The forefinger starts each dose on a hand-held pipette by pulling this piece forward 0.8 mm, and may squeeze it with 40 N. With y up the face and depth behind it, the opening crosses the back of the neck from y −5.5 to 12.2, and runs forward on both sides to round ends of 4.35 mm radius at y −0.3, depth 11.7. The housing's back lies at about depth 34. At y 5.2 a guide tube, bored 4.4 mm at depth 13.8 and 4.7 mm at its outer end at depth 31.2, leads the motion. A return spring, 8.2 mm across, stands round the tube and reaches to depth 32. A switch facing the tube has its plunger at depth 11.5, closes after 0.4 mm and is solid after 1.2 mm. Hands and ethanol touch the piece; 10,000 are made yearly.

The trigger slides in the guide it is given. It is one ABS moulding: a shell that follows the neck, 0.3 mm proud at the middle of the back so the finger finds it, with a stem moulded on its inside. At the neck's rounded corners it lies up to 0.3 mm below the housing's skin.

The stem is 18.2 mm long and runs in the guide for nearly all of that, which keeps an off-centre pull from jamming it. Its draft, from 4.2 to 4.5 mm, matches the guide's, so the play stays at 0.2 mm on diameter.

A 1.55 mm pilot in its end takes a 2 mm screw and washer. The washer stops the trigger's return, and the screw's head presses the switch after 0.1 mm of play.

The spring's seat lands on the guide's end after 0.8 mm. The switch has then moved 0.7 mm and keeps 0.5 mm in hand, so the 40 N goes into the housing.

CAD program (CadQuery, mm):

```python
"""Trigger. y runs up the face and z out of it, so a depth is -z."""

import math
import cadquery as cq

ROWS = [(-112, 12.4, 39, 53, 73, 2.5, 2.3), (-66, 13.7, 18.5, 34.2, 55.2, 2.7, 2.3), (-36, 14.3, 5.5, 22.1, 43.7, 2.7, 2.4),
        (-24, 14.9, 0.6, 17.8, 39.4, 2.7, 2.6), (-12, 16.4, -3, 14.4, 36, 2.8, 3.1), (0, 18.7, -4.3, 11.5, 34.2, 3, 4),
        (15, 21, -4.3, 9.2, 33.5, 3.2, 5), (35, 22.2, -4.3, 8, 33.5, 3.4, 5.5), (53.5, 22.2, -4.3, 8, 33.5, 3.4, 5.5)]
CROWN_R = 7
CROWN = [(0.43, 0.11, 0.9, 0.97), (0.71, 0.34, 0.7, 0.88), (0.9, 0.7, 0.42, 0.62), (1, 1.4, 0.12, 0.08)]  # rise, inset, share of both depths
SEAM = ROWS[-1][3]
WALL = 1.6
DRAFT = 1.5
TAIL_D = 1.6
BOARD_BACK = SEAM - TAIL_D / 2
TRIGGER_SWITCH = (6.2, 6.2, 2.6, 4.3, 3, 1.2)
BAY_FLOOR = 18
EAR_AT = (-0.3, 12.3)
EAR_R = 4.1
TRIGGER_Y0 = -5.3
TRIGGER_Y1 = 12
STEM_Y = 5.2
STEM_D = 4.2
TRIGGER_SEAT = 32
TRIGGER_LASH = 0.1
WASHER_T = 0.5
PILOT = 1.55
SCREW_HEAD = 1.66
SPRINGS = {"trigger": (0.5, 8.2, 5, 17.5, TRIGGER_SEAT - BAY_FLOOR)}
STEM_END = BOARD_BACK + TRIGGER_SWITCH[3] + TRIGGER_LASH + SCREW_HEAD + WASHER_T


def post(d, start, end, draft=0.7):
    """Round boss or pin on the stem's axis, d across at the depth start and growing toward end."""
    far = d + 2 * abs(end - start) * math.tan(math.radians(draft))
    return (
        cq.Workplane("XZ", origin=(0, STEM_Y, 0))
        .polyline([(0, -start), (d / 2, -start), (far / 2, -end), (0, -end)])
        .close()
        .revolve(360, (0, 0), (0, 1))
    )


def totals(steps):
    """The running length from 0 to the end of each step."""
    run = [0]
    for step in steps:
        run.append(run[-1] + step)
    return run


def span_at(run, s):
    """The index of the span of a running length that holds s."""
    return sum(v <= s for v in run) - 1


def even(rows, count=44):
    """Rows at steps that shorten toward the last, on curves through the given ones that never overshoot them."""
    steps = [math.hypot(b[0] - a[0], b[1] - a[1], (b[4] - a[4]) / 2) for a, b in zip(rows, rows[1:])]
    rates = [[(v - u) / h for u, v in zip(a, b)] for a, b, h in zip(rows, rows[1:], steps)]
    slopes = [rates[0], *([2 * p * q / (p + q) if p * q > 0 else 0 for p, q in zip(a, b)] for a, b in zip(rates, rates[1:])), rates[-1]]
    run = totals(steps)
    for i in range(count):
        s = run[-1] * (1 - (1 - i / (count - 1)) ** 1.2)
        k = min(span_at(run, s), len(steps) - 1)
        t, h = (s - run[k]) / steps[k], steps[k]
        yield [(1 + 2 * t) * (1 - t) ** 2 * a + t * (1 - t) ** 2 * h * p + t * t * (3 - 2 * t) * b + t * t * (t - 1) * h * q
               for a, b, p, q in zip(rows[k], rows[k + 1], slopes[k], slopes[k + 1])]


def laid(inset):
    """The housing's rows, so far inside its skin, closed by the crown."""
    rows, radius = [], CROWN_R - inset
    for before, (y, half, front, seam, back, *full), after in zip([ROWS[0], *ROWS], ROWS, [*ROWS[1:], ROWS[-1]]):
        across = lambda i: inset * math.hypot(1, (after[i] - before[i]) / (after[0] - before[0]))
        rows.append((y, half - across(1), front + across(2), seam, back - across(4), *full))
    y, half, front, seam, back, *full = rows[-1]
    return list(even(rows + [(y + radius * rise, half - radius * side, seam + (front - seam) * f, seam, seam + (back - seam) * b, *full)
                             for rise, side, f, b in CROWN]))


def arch(y, half, foot, crest, n, spans=16):
    """Half a section: a superellipse from the depth foot to crest, which leans in by the draft."""
    lean = math.tan(math.radians(DRAFT)) * abs(foot - crest)
    turns = [k * math.pi / 400 for k in range(401)]
    rise = [0, *(math.sin(t) ** (2 / n) for t in turns[1:-1]), 0]
    fine = [cq.Vector((half - lean * r) * math.copysign(abs(math.cos(t)) ** (2 / n), math.cos(t)), y, -(foot + (crest - foot) * r))
            for t, r in zip(turns, rise)]
    run = totals((b - a).Length for a, b in zip(fine, fine[1:]))
    spots = [(span_at(run, s), s) for s in (run[-1] * k / spans for k in range(1, spans))]
    points = [fine[0], *(fine[i] + (fine[i + 1] - fine[i]) * ((s - run[i]) / (run[i + 1] - run[i])) for i, s in spots), fine[-1]]
    ways = [cq.Vector(-lean, 0, way * (foot - crest)).normalized() * (run[-1] / spans) for way in (1, -1)]
    return cq.Wire.assembleEdges([
        cq.Edge.makeSpline(points, tangents=ways, parameters=list(range(spans + 1)), scale=False),
        cq.Edge.makeLine(fine[-1], fine[0]),
    ])


def form(inset=0, past=0):
    """The rear half of the housing's body, inset from its skin and reaching past the seam."""
    sections = [arch(y, half, seam - past, back, n_back) for y, half, _, seam, back, _, n_back in laid(inset)]
    return cq.Workplane(obj=cq.Solid.makeLoft(sections))


def trigger_blank():
    """The trigger's side view, right across the neck: a round ear, and a wing that widens to the back."""
    (y, depth), r = EAR_AT, EAR_R
    top, foot, ear = TRIGGER_Y1, TRIGGER_Y0, -depth
    side = (
        cq.Sketch()
        .arc((y - r, ear), (y, ear + r), (y + r, ear))
        .segment((y + r, ear), (y + r + 0.1, ear - 4.4))
        .segment((top - 3.2, ear - 9))
        .segment((top - 0.3, ear - 15))
        .segment((top, -45))
        .segment((foot, -45))
        .segment((foot + 0.4, ear - 8))
        .segment((y - r - 0.1, ear - 3))
        .segment((y - r, ear))
        .assemble()
        .vertices(cq.selectors.BoxSelector((-20, -40, -1), (20, ear - 1, 1)))
        .fillet(3)
    )
    return cq.Workplane("YZ").placeSketch(side).extrude(30, both=True)


room = form(WALL - 0.3, 6.5).cut(post(SPRINGS["trigger"][1] + 0.6, TRIGGER_SEAT, 40, 2))  # seat of the spring
trigger = (
    form(-0.3, 5.5)
    .intersect(trigger_blank())
    .cut(room)
    .union(post(STEM_D, STEM_END, TRIGGER_SEAT + 0.5, 0.5))
    .cut(post(PILOT, STEM_END + 7, STEM_END - 0.1))
)

result = trigger
```
